Each side of a six-wheeled rover hangs on a rocker made of two parallel plates 64 mm apart, and this is the plate, four a year, the same for all places. From the rocker's main axis, where it takes a bearing carrier with a 54 mm spigot, a 12 mm pivot pin for the front wheel pair lies 124.2 mm forward and 177.1 mm down, and two M8 screws for a lever lie 68 mm back, 7 and 52 mm down; the rear leg's 56 mm seat meets its face 5 mm forward and 91 mm down, and a web runs on toward the pin. The wheel pair swings 30° each way about its pin and must be stopped there by an 8 mm cross pin that rides with it, a slotted spring pin whose free ends measure 8.5 to 8.8 mm, at rest 35.9 mm behind and 13.4 mm below the pivot; jolts load the pivot hole with up to 1.7 kN, in sand and dust.

A flat plate can hold every one of these points, so it is cut by laser from 7.94 mm 6061-T6, which welds well to the bearing carrier.

At the 12 mm pivot the load gives 1,700 / (12 × 7.94) = 18 MPa of bearing pressure. Position matters more there than strength, so the hole is reamed in line through both plates after welding. Cut at the finished 12 mm, it would leave nothing to ream, so the laser cuts it at 11 mm, to be drilled out in line to 11.8 mm and then reamed.

The stop needs no added piece. A curved slot, centred on the pivot, lets the cross pin swing 30° each way and catches it at its ends. A slot 8.4 mm wide would suit the pin's nominal 8 mm, but is 0.1 to 0.4 mm too narrow for the spring pin's free ends, which would jam in it. So the slot is 9.2 mm wide; the 0.4 to 0.7 mm of play lets the pin run at most 0.5° past the 30°.

The outline is drawn like a belt round the working points. It leaves 5.9 mm round the carrier's hole, 11 mm round the reamed pivot hole and 8.4 mm beyond the slot's lower end. Both lever holes are in every plate, so a single cut file serves left, right, inner and outer.

CAD program (FreeCAD, mm):

```python
"""Rocker plate."""

import FreeCAD as App
import Part
from FreeCAD import Vector
from math import acos, atan2, cos, degrees, dist, hypot, pi, radians, remainder, sin, tan

STOUT = 7.94
CLEAR = {2.5: 2.9, 3: 3.4, 4: 4.5, 5: 5.5, 6: 6.6, 8: 9}  # ISO 273 medium
WHEEL_R = 160
FRONT_Y = -420
MIDDLE_Y = -20
ARCH_SLOPE, ARCH_R, PIVOT_ANGLE, STOP_ANGLE = 40, 200, 15, 26
ARCH_Y, ARCH_HALF = (FRONT_Y + MIDDLE_Y) / 2, (MIDDLE_Y - FRONT_Y) / 2
ARCH_CENTRE = WHEEL_R + ARCH_HALF * tan(radians(ARCH_SLOPE)) - ARCH_R / cos(radians(ARCH_SLOPE))
BOGIE, BOGIE_STOP = [(ARCH_Y + ARCH_R * sin(radians(a)), ARCH_CENTRE + ARCH_R * cos(radians(a))) for a in (PIVOT_ANGLE, STOP_ANGLE)]
BOGIE_SWING = 30
PIVOT = (-44, 437)
ROCKER_R = 33
LEVER_Y = 24
LEVER_SCREWS = (430, 385)
PIN_D = 12


def polar(centre, r, angle):
    """The point at r from centre, at an angle in radians."""
    return Vector(centre[0] + r * cos(angle), centre[1] + r * sin(angle), 0)


def outline(discs):
    """A face wrapped anticlockwise, like a belt, round discs (x, y, r); a negative r makes a hollow."""
    spans = []
    for (x0, y0, r0), (x1, y1, r1) in zip(discs, discs[1:] + discs[:1]):
        turn = atan2(y1 - y0, x1 - x0) - acos((r0 - r1) / hypot(x1 - x0, y1 - y0))
        spans.append((polar((x0, y0), r0, turn), polar((x1, y1), r1, turn), turn))
    edges = []
    for (a, b, turn), (c, _, following), (x, y, r) in zip(spans, spans[1:] + spans[:1], discs[1:] + discs[:1]):
        edges.append(Part.LineSegment(a, b).toShape())
        if (c - b).Length > 1e-6:
            middle = polar((x, y), r, turn + remainder(following - turn, 2 * pi) / 2)
            edges.append(Part.Arc(b, middle, c).toShape())
    return Part.Face(Part.Wire(edges))


def arc_slot(centre, through, low, high, width):
    """A curved slot for a pin that swings about centre from low to high degrees."""
    start = degrees(atan2(through[1] - centre[1], through[0] - centre[0]))
    first, last = radians(start + low), radians(start + high)
    middle = (first + last) / 2
    r = dist(centre, through)
    inner, outer = r - width / 2, r + width / 2
    first_tip = polar(polar(centre, r, first), width / 2, first - pi / 2)
    last_tip = polar(polar(centre, r, last), width / 2, last + pi / 2)
    arcs = [
        Part.Arc(polar(centre, outer, first), polar(centre, outer, middle), polar(centre, outer, last)),
        Part.Arc(polar(centre, outer, last), last_tip, polar(centre, inner, last)),
        Part.Arc(polar(centre, inner, last), polar(centre, inner, middle), polar(centre, inner, first)),
        Part.Arc(polar(centre, inner, first), first_tip, polar(centre, outer, first)),
    ]
    return Part.Face(Part.Wire([arc.toShape() for arc in arcs]))


def holes(places, d, depth):
    """Cylinders to cut from the piece; each goes up from its place."""
    return [Part.makeCylinder(d / 2, depth, Vector(x, y, 0)) for x, y in places]


def swung(point, centre, angle):
    turned = App.Rotation(Vector(0, 0, 1), angle).multVec(Vector(point[0] - centre[0], point[1] - centre[1], 0))
    return centre[0] + turned.x, centre[1] + turned.y


def near(y, z):
    return y - PIVOT[0], z - PIVOT[1]


plate = outline([(0, 0, ROCKER_R), (*near(*BOGIE), 17), (*near(*swung(BOGIE_STOP, BOGIE, -BOGIE_SWING)), 13), (*near(-30, 315), 12),
                 (*near(LEVER_Y, LEVER_SCREWS[1]), 14), (*near(LEVER_Y, LEVER_SCREWS[0]), 14)])  # the rear edge
plate = plate.extrude(Vector(0, 0, STOUT))

cutters = [Part.makeCylinder(27.1, STOUT)]
slot = arc_slot(near(*BOGIE), near(*BOGIE_STOP), -BOGIE_SWING, BOGIE_SWING, 9.2)  # clears the spring pin's free ends, up to 8.8
cutters.append(slot.extrude(Vector(0, 0, STOUT)))
cutters += holes([near(*BOGIE)], PIN_D - 1, STOUT)  # as cut; reamed in line to PIN_D after welding
cutters += holes([near(LEVER_Y, z) for z in LEVER_SCREWS], CLEAR[8], STOUT)

result = plate.cut(cutters)
Part.show(result)
```
